Design the pane of a vacuum viewport, through which instruments look from 200 to 2000 nm with at least 80% transmission. It is soldered with tin-silver into a thin metal cup: the solder ring it drops into is 70.1 mm inside, the cup's ledge has a 68.3 mm opening, and from 0.45 mm above that ledge, where the pane's underside lies, there is 6.55 mm to the cup's lip. One atmosphere presses on it for years, and in bakes to 150 °C the cup pulls outward on its rim with about 1 MPa. Lasting tension in the pane should stay under 6.8 MPa, and 400 panes are needed a year.

Ordinary borosilicate is opaque at 200 nm, so the pane is ultraviolet-grade quartz glass. Its bare faces reflect about 4% each, which needs no coating.

A diameter of 70 mm slips into the solder ring with 0.1 mm of play. Thickness follows from pressure: at 6.35 mm the centre sees 1.125 × 0.1013 × 69² / (4 × 6.35²) = 3.4 MPa, which leaves room for the pull of the cup and the bending it brings. At 5 mm it would be 5.4 MPa. The pane ends 0.2 mm below the cup's lip.

The upper edge has a 0.2 mm chamfer against chips. The lower one is 0.4 mm, so that the pane bears on solder there and not on its polished face. It is cut round from plate, edged, chamfered, lapped and polished. Solder doesn't wet glass, so the rim and lower chamfer are metallised with the faces masked.

The part in CadQuery (millimetres):

```python
"""Window."""

import cadquery as cq

WINDOW_D = 70
WINDOW_T = 6.35
WINDOW_EDGE = 0.2  # chamfer against chips on the air side
BED_EDGE = 0.4  # chamfer on the vacuum side, which bears on the solder in place of the polished face

result = (
    cq.Workplane("XY")
    .circle(WINDOW_D / 2)
    .extrude(WINDOW_T)
    .faces(">Z").edges().chamfer(WINDOW_EDGE)
    .faces("<Z").edges().chamfer(BED_EDGE)
)
```
